Three sensors in a drone's camera head must look the same way, so one part holds them all by their backs; it is clamped between the head's housing and rear cover, both 78 x 76 mm with corners cut 5 mm at the top and 10 at the bottom, and must seal against spray. With x sideways and z up from the pitch axis, M2.5 threads lie at x -17 and 1, z 18.5 (zoom camera); x 13 and 22, z 20.5 (thermal camera); and x ±16, z -19 (rangefinder), and the cover's screws pass at ±32.5, 29.5 and ±30.5, -27. A video board stands 3.5 mm behind on M2.5 threads at ±21, -2.5, with three flat cables and a lead to it from the front; the sensors weigh 94 g, and 150 are needed a year.

One flat face lines up all three sensors, so the carrier is a single plate. I laser-cut it from 1.5 mm 6061-T6, which also carries the sensors' heat to the rim.

Its outline is that of the housing and cover, so it is clamped all round and needs no screws of its own. A closed rim 3 mm wide beside the side openings gives the foam tape, 1.5 mm wide, an unbroken seat on both faces.

Ten clearance holes of 2.9 mm serve the sensors and cover screws. The video board's threads are clinched posts in 4.2 mm holes, because 1.5 mm is too thin to tap well. A slot of 31 x 8 mm between the upper and lower sensors passes the cables, and fits between the two posts. Two side openings of 9 x 44 mm take out mass.

The model, in build123d:

```python
"""Sensor carrier. Drawn flat: its y is the head's z."""

import math
from build123d import *

CLINCH_HOLE = 4.2
CLEAR = {2.5: 2.9, 3: 3.4}  # clearance holes
HEAD_HALF = 39
HEAD_TOP = 38
HEAD_CHAMFER = (5, 10)
ZOOM_AT = (-8, 18.5)
LASER_Z = -19
THERMAL_BODY = (17, 22, 17.5, 20.5)
CARRIER_T = 1.5
HEAD_SCREWS = [(-32.5, 29.5), (32.5, 29.5), (-30.5, -27), (30.5, -27)]
VIDEO_HOLES = [(-21, -2.5), (21, -2.5)]
CARRIER_CABLE_HOLE = (31, 8, -2.5)
MODULE_SCREWS = [(x + d, z) for x, z, reach in ((*ZOOM_AT, 9), (*THERMAL_BODY[2:], 4.5), (0, LASER_Z, 16)) for d in (-reach, reach)]
ADD = Mode.ADD
CUT = Mode.SUBTRACT


def both_sides(points):
    """The corners of one half of an outline, and their mirror image."""
    return [*points, *[(-p[0], *p[1:]) for p in reversed(points)]]


def inset(points, by):
    """An anticlockwise outline moved inward."""
    moved = []
    for a, p, b in zip([points[-1], *points], points, [*points[1:], points[0]]):
        u, w = (Vector(*p[:2]) - Vector(*a[:2])).normalized(), (Vector(*b[:2]) - Vector(*p[:2])).normalized()
        shift = Vector(-u.Y - w.Y, u.X + w.X) * (by / (1 + u.dot(w)))
        moved.append((p[0] + shift.X, p[1] + shift.Y, *[max(r - by, 0.5) for r in p[2:]]))
    return moved


def outline(points):
    """A sketch through corners (x, y), or (x, y, radius) where the corner is rounded."""
    corners = []
    for a, p, b in zip([points[-1], *points], points, [*points[1:], points[0]]):
        at = Vector(*p[:2])
        u, w = (Vector(*a[:2]) - at).normalized(), (Vector(*b[:2]) - at).normalized()
        half, r = math.radians(u.get_angle(w)) / 2, sum(p[2:])
        corners.append([at + u * (r / math.tan(half)), at + (u + w).normalized() * (r / math.sin(half) - r), at + w * (r / math.tan(half))] if r else [at])
    with BuildSketch() as sketch:
        with BuildLine():
            for corner, following in zip(corners, [*corners[1:], corners[0]]):
                if len(corner) == 3:
                    ThreePointArc(*corner)
                if (following[0] - corner[-1]).length > 1e-6:
                    Line(corner[-1], following[0])
        make_face()
    return sketch.sketch


def rect(width, height, at=(0, 0), r=0):
    return outline([(at[0] + i * width / 2, at[1] + j * height / 2, r) for i, j in ((1, -1), (1, 1), (-1, 1), (-1, -1))])


def slot(length, width, at=(0, 0), angle=0):
    with BuildSketch() as sketch:
        with Locations(at):
            SlotOverall(length, width, rotation=angle)
    return sketch.sketch


def prism(sketch, start, end, axis="z", mode=ADD):
    """Extrudes a sketch between two places along an axis; it is drawn in (x, y), (x, z) or (y, z)."""
    low, high = sorted((start, end))
    plane = {"x": Plane.YZ.offset(low), "y": Plane.XZ.offset(-high), "z": Plane.XY.offset(low)}[axis]
    extrude(plane * sketch, high - low, dir=plane.z_dir, mode=mode)


def rods(d, start, end, spots=((0, 0),), axis="z", mode=ADD):
    with BuildSketch() as sketch:
        with Locations(*spots):
            Circle(d / 2)
    prism(sketch.sketch, start, end, axis, mode)


def holes(d, start, end, spots=((0, 0),), axis="z"):
    rods(d, start, end, spots, axis, CUT)


def head_plan(by=0):
    top, low = HEAD_CHAMFER
    corners = [(HEAD_HALF - low, -HEAD_TOP, 5), (HEAD_HALF, low - HEAD_TOP, 5), (HEAD_HALF, HEAD_TOP - top, 4), (HEAD_HALF - top, HEAD_TOP, 4)]
    return inset(both_sides(corners), by)


with BuildPart() as part:
    prism(outline(head_plan()), 0, CARRIER_T)
    prism(slot(*CARRIER_CABLE_HOLE[:2], (0, CARRIER_CABLE_HOLE[2])), 0, CARRIER_T, mode=CUT)
    for side in (-1, 1):
        prism(rect(9, 44, (side * 31.5, 1), 3), 0, CARRIER_T, mode=CUT)
    holes(CLEAR[2.5], 0, CARRIER_T, HEAD_SCREWS + MODULE_SCREWS)
    holes(CLINCH_HOLE, 0, CARRIER_T, VIDEO_HOLES)

result = part.part
```
